Four landing legs carry a 25 kg spraying drone, and each needs a seat under the moulded body. The seat must let go of its leg for repair with hand tools.

The datum is the point where the leg's axis meets the body's flat underside, with y pointing inward under the body. The leg is an 18 mm tube with a 14 mm bore. It leans 22.5° from upright, with its foot outward, and its end should stop about 7 mm short of the underside, measured along the axis. The body has M4 threaded inserts, 8 mm deep, at x = ±17 with y = 13.5 and −4.5.

In a hard landing the ground pushes up with 123 N at the foot, 190 mm outward of the datum. The leg mustn't rattle or turn. It works in mud, spray and sun. Allow for 12,000 a year.

The foot's 123 N at 190 mm make 23 N m, which tries to tear the inner edge of the seat off the body. A 4 mm flange spreads this over the four inserts. If it tips about its outer edge, 15 mm outward of the datum, the inner two pull with about 330 N each.

The seat is moulded in PA6-GF30, pulled along the leg and parted at the slanted flange. A tube of 24.4 mm runs 36 mm down the leg. Its bore is milled to 18.2 mm after moulding, since a drafted bore would let the leg rock. The bore ends in a shoulder with a 14 mm hole, which stops the leg 6.8 mm short of the body.

The lower 20 mm are slit on the inner side, and an M3 bolt through two ears closes them on the leg and takes out the play. A second M3 bolt, 13.5 mm down, passes through seat and leg, so that the leg can neither drop nor turn. A 2.5 mm sight hole, 19 mm down, shows that the tube has entered, but the tube fills it from 11 mm short of the shoulder. That the leg is fully home shows only when the second bolt passes through.

The part in CadQuery (millimetres):

```python
"""Leg seat. Z runs up the leg, so the body's level underside slants by 22.5° about X here."""

from math import cos, radians, sin, tan
import cadquery as cq

DRAFT = 0.6  # ribs, bores and short walls of all mouldings
CLEAR_M3, CLEAR_M4 = 3.4, 4.5
ARM_HEIGHT = 506
BODY_BOTTOM = -32
SKID_HEIGHT = 15
SPLAY = 22.5
LEG_D = 18
LEG_LENGTH = 480
SKID_D = 20
GEAR_WALL = 2
LEG_START = SKID_D / 2
SEAT_AT = (ARM_HEIGHT + BODY_BOTTOM - SKID_HEIGHT) / cos(radians(SPLAY))
SEAT_D, SEAT_LENGTH, SEAT_FLANGE_T, SEAT_SLIT_LENGTH = 24.4, 36, 4, 20
SEAT_FLANGE = [(23, 20), (-23, 20), (-23, -9), (-12, -16), (12, -16), (23, -9)]
SEAT_SCREWS = [(s * 17, y) for s in (1, -1) for y in (13.5, -4.5)]
SEAT_BOLT_Z, SEAT_SIGHT_Z = -31, -19
SEAT_CROSS_Z, SEAT_PAD = -13.5, (8, 12.7)  # the bolt through seat and leg; its pads: width, height
EAR_HALF, EAR_REACH, EAR_BOLT_Y, EAR_SLIT = 4.8, 19.5, 15.5, 3
SEAT_FIT = 0.2  # closed seats: play on the diameter
LEVEL = cq.Plane(
    origin=(0, 0, 0), xDir=(1, 0, 0), normal=(0, -sin(radians(SPLAY)), cos(radians(SPLAY)))
)  # the horizontal, as a leg sees it


def slope(angle):
    return tan(radians(angle))


def hang(profile, length):
    """A wall that hangs from z = 10 and narrows by its draft on the way."""
    return profile.extrude(length, taper=DRAFT).mirror("XY").translate((0, 0, 10))


LEG_END = LEG_START + LEG_LENGTH - SEAT_AT

# The origin is where the leg's axis meets the body's underside
flange = [(x, y * cos(radians(SPLAY)) + SEAT_FLANGE_T * sin(radians(SPLAY)) / 2) for x, y in SEAT_FLANGE]
outline = cq.Sketch().polygon([*flange, flange[0]]).vertices().fillet(4)
part = hang(cq.Workplane("XY").placeSketch(outline), 25).intersect(
    cq.Workplane(LEVEL).workplane(offset=-SEAT_FLANGE_T).rect(120, 120).extrude(60)
)

# Socket, clamping ears and bolt pads, all trimmed to the body's underside
socket = cq.Solid.makeCone(
    SEAT_D / 2,
    SEAT_D / 2 - (SEAT_LENGTH + 6) * slope(DRAFT),
    SEAT_LENGTH + 6,
    cq.Vector(0, 0, 6),
    cq.Vector(0, 0, -1),
)
ear_width = 2 * (EAR_HALF + (10 - SEAT_BOLT_Z) * slope(DRAFT))
ears = hang(cq.Workplane("XY").moveTo(0, EAR_REACH / 2).rect(ear_width, EAR_REACH), SEAT_LENGTH + 10)
pad_width = 2 * (SEAT_PAD[1] + (10 - SEAT_CROSS_Z) * slope(DRAFT))
pads = hang(cq.Workplane("XY").rect(pad_width, SEAT_PAD[0]), 10 - SEAT_CROSS_Z + SEAT_PAD[0] / 2)
part = (
    part.union(cq.Workplane(obj=socket))
    .union(ears)
    .union(pads)
    .intersect(cq.Workplane(LEVEL).rect(120, 120).extrude(-80))
)

# Leg seat with its lead-in, and the narrower bore above the leg's end
seat_r = (LEG_D + SEAT_FIT) / 2
bore_r = LEG_D / 2 - GEAR_WALL
bore = (
    cq.Workplane("XZ")
    .polyline(
        [
            (0, -SEAT_LENGTH),
            (seat_r + 0.6, -SEAT_LENGTH),
            (seat_r, -SEAT_LENGTH + 0.6),
            (seat_r, LEG_END),
            (bore_r, LEG_END),
            (bore_r + 20 * slope(DRAFT), LEG_END + 20),
            (0, LEG_END + 20),
        ]
    )
    .close()
    .revolve(360, (0, 0), (0, 1))
)
part = part.cut(bore)

# Slit through the socket's wall, and on between the ears
mouth = cq.Workplane("XY", origin=(0, 0, -SEAT_LENGTH))
for start, height in ((0, SEAT_SLIT_LENGTH), (SEAT_D / 2 - 0.3, SEAT_LENGTH + 1)):
    end = EAR_REACH + 2
    part = part.cut(
        mouth.moveTo(0, (start + end) / 2).rect(EAR_SLIT, end - start).extrude(height, taper=DRAFT)
    )

# Holes that are cut after moulding
screws = cq.Workplane(LEVEL).pushPoints(SEAT_SCREWS).circle(CLEAR_M4 / 2).extrude(-(SEAT_FLANGE_T + 2))
ear_bolt = (
    cq.Workplane("YZ", origin=(-EAR_HALF - 0.1, EAR_BOLT_Y, SEAT_BOLT_Z))
    .circle(CLEAR_M3 / 2)
    .extrude(2 * EAR_HALF + 2)
)
cross_bolt = (
    cq.Workplane("YZ", origin=(-SEAT_PAD[1] - 0.1, 0, SEAT_CROSS_Z))
    .circle(CLEAR_M3 / 2)
    .extrude(2 * SEAT_PAD[1] + 2)
)
sight = cq.Workplane("XZ", origin=(0, -SEAT_D / 2, SEAT_SIGHT_Z)).circle(2.5 / 2).extrude(-5)

result = part.cut(screws).cut(ear_bolt).cut(cross_bolt).cut(sight)
```
